In a subwoofer, the outer edge of the cloth spider is glued to a ring that in turn is glued to the frame, and this ring lets the coil be centred first. The frame has a flat band, 215 to 230 mm in diameter, with a tongue on it from 220.4 to 224.6 mm, 2.5 mm high, its roots rounded to 0.6 mm. Twelve pockets in the frame, each 13.5 mm long round the band and 8.2 mm wide, break band and tongue from 218.3 mm outward, and six notches, 19 mm long and up to 1 mm deep, cut the band's outer edge. The ring must be free to shift 0.7 mm in any direction until the glue sets. The cloth's flat edge has to lie 5.5 mm above the band; it begins at 215 mm and ends in an upturned cuff, 226.8 mm outside and 3.9 mm high. Frame legs stand beyond 239 mm. The spider pulls with up to about 900 N along the axis, both ways, when overdriven. Production is 10,000 a year.

Centring by hand needs a joint that floats and then locks. A groove in the underside, 3.5 mm wide and 3.5 mm deep, drops over the 2.1 mm tongue with 0.7 mm free on each side above its rounded roots, and glue fills what is left. Sharp edges at the groove's mouth would meet those roots after 0.15 mm, and the ring couldn't shift its 0.7 mm flat on the band. Both edges therefore have a 0.6 mm chamfer, which clears the roots over the whole shift.

The ring covers the band, 215 to 230 mm. Its seat for the cloth is 5.5 mm high, and a 1.5 mm lip outside it rises another 3.9 mm, level with the cuff. The lip's bore is 227 mm, so the cuff is glued on its side as well as underneath.

The groove also cores the section to walls of about 2 mm, which suits moulding in glass-filled nylon; all upright faces have draft. Even without the groove, the two feet beside it give 1640 mm² of glue between the chamfers and the ring's edges, not counting what lies over the frame's pockets and notches. At 900 N that is 0.55 MPa, little for an epoxy.

The model, in FreeCAD:

```python
"""Spider ring."""

import FreeCAD as App
import Part
from FreeCAD import Vector

BAND_R = 115
BAND_W = 7.5
SEAT_R = BAND_R - BAND_W
SPIDER_T = 0.65
WAVES = (6.5, 6.5, 6, 5.5, 5.5, 5, 5, 4.5, 4.5, 4)
WAVE_RISE = 0.5
RING_H, RING_T, RING_LIP = 5.5, 2, 1.5
CUFF_H = SPIDER_T + WAVE_RISE * WAVES[0]
SPIDER_R = BAND_R - RING_LIP
MOUTH_EDGE = 0.6  # chamfers the groove's mouth, to clear the rounded roots of the basket's tongue


def revolved(profile):
    points = [Vector(r, 0, z) for r, z in profile]
    face = Part.Face(Part.makePolygon(points + points[:1]))
    return face.revolve(Vector(0, 0, 0), Vector(0, 0, 1), 360)


ring = revolved([(SEAT_R, 0), (BAND_R, 0), (BAND_R - 0.1, RING_H + CUFF_H), (SPIDER_R + 0.1, RING_H + CUFF_H), (SPIDER_R, RING_H),
                 (SEAT_R + 0.1, RING_H)])
top_edges = [e for e in ring.Edges
             if isinstance(e.Curve, Part.Circle) and abs(e.Curve.Center.z - (RING_H + CUFF_H)) < 1e-6]
ring = ring.makeFillet(0.5, [max(top_edges, key=lambda e: e.Curve.Radius)])

groove = revolved([(SEAT_R + RING_T - MOUTH_EDGE, 0), (BAND_R - RING_T + MOUTH_EDGE, 0), (BAND_R - RING_T, MOUTH_EDGE),
                   (BAND_R - RING_T - 0.1, RING_H - RING_T), (SEAT_R + RING_T + 0.1, RING_H - RING_T), (SEAT_R + RING_T, MOUTH_EDGE)])
ring = ring.cut(groove)  # groove for the basket's tongue

result = ring
Part.show(result)
```
